- It takes liquid from a sprayer's tank outlet, through a strainer, to two pumps.
- Datum: the tank's back wall, on the outlet's axis.
- Outlet: a 19.8 mm spigot with an O-ring, its tip 23 mm behind the wall; its collar is 3 mm thick.
- Pumps, left and right: the same spigots, on one cross axis 40 mm behind the wall and 8 mm below the outlet. Tips lie 11 mm from the centre line, pump bodies 27 mm from it.
- Strainer: bought, M24 x 1.5, with a cage that reaches 42.2 mm in from the part's back face and whose nose is 19.8 mm across. Its head seals on that face with a 24 x 2 mm O-ring, squeezed to 1.6 mm. It must come out backward by hand, and no liquid may pass round it.
- A plate lies 29 mm above the outlet's axis.
- 20 L/min in all, at up to 0.1 bar. Fertiliser and pesticide.
- One per aircraft, 300 a year.

Three spigots and a strainer have to meet in a small space, and all their bores are straight. A milled block does it without a mould, which 300 a year would hardly repay. Acetal cuts cleanly and gives the O-rings a smooth bore.

The block is 48 x 59 x 39 mm. The outlet enters the front through a 20 mm bore. From the back, in line with it, a 22.5 mm bore threaded M24 x 1.5 takes the strainer. The back face stands 66 mm behind the tank, so the cage's nose ends 0.8 mm short of the outlet's tip, still inside the 20 mm bore. Liquid must therefore enter the cage and leave through its mesh.

The pump bores, also 20 mm, run in from both sides to the middle and cut into the strainer's chamber. All three spigot bores have a 1 mm chamfer, so the O-rings are not nicked.

No screws are needed. The pumps trap the block, with 3 mm free on each side.

The model, in CadQuery:

```python
"""Suction manifold. The datum, where the outlet's axis meets the tank's back wall, lies at (0, 88, 94); y points backward and z up."""

import cadquery as cq

TAP_DRILL = {3: 2.5, 4: 3.3, 5: 4.2, 6: 5, 8: 6.8, 24: 22.5}

TANK_BACK = 88
OUTLET_Z = 94
OUTLET_D = 20
OUTLET_TIP = 23
INSERT_FLANGE = 3
PUMP_Y = 128
PUMP_Z = 86
PLATE_Y = TANK_BACK + INSERT_FLANGE
MANIFOLD = ((-24, 24), (PLATE_Y + 4, PUMP_Y + 26), (PUMP_Z - 13, OUTLET_Z + 18))
STRAINER_D = 24
STRAINER_THREAD = 10
STRAINER_L = MANIFOLD[1][1] - TANK_BACK - OUTLET_TIP - 2

(x0, x1), (y0, y1), (z0, z1) = MANIFOLD

manifold = (
    cq.Workplane("XY", origin=(x0, y0, z0))
    .box(x1 - x0, y1 - y0, z1 - z0, centered=False)
    .edges("|Z")
    .fillet(4)
)

# Bores to the pumps (right through) and from the outlet
pump_bore = cq.Workplane("YZ", origin=(x0, PUMP_Y, PUMP_Z)).circle(OUTLET_D / 2).extrude(x1 - x0)
outlet_bore = cq.Workplane("XZ", origin=(0, PUMP_Y + 4, OUTLET_Z)).circle(OUTLET_D / 2).extrude(PUMP_Y + 4 - y0)

# Strainer bore and its thread, from the back
strainer = cq.Workplane("XZ", origin=(0, y1, OUTLET_Z))
strainer_bore = strainer.circle(TAP_DRILL[STRAINER_D] / 2).extrude(STRAINER_L)
strainer_thread = strainer.circle(STRAINER_D / 2).extrude(STRAINER_THREAD + 2)

manifold = manifold.cut(pump_bore).cut(outlet_bore).cut(strainer_bore).cut(strainer_thread)

# Chamfers at the mouths of the pump and outlet bores
manifold = manifold.faces("<X or >X or <Y").edges("%CIRCLE").chamfer(1)

result = manifold
```
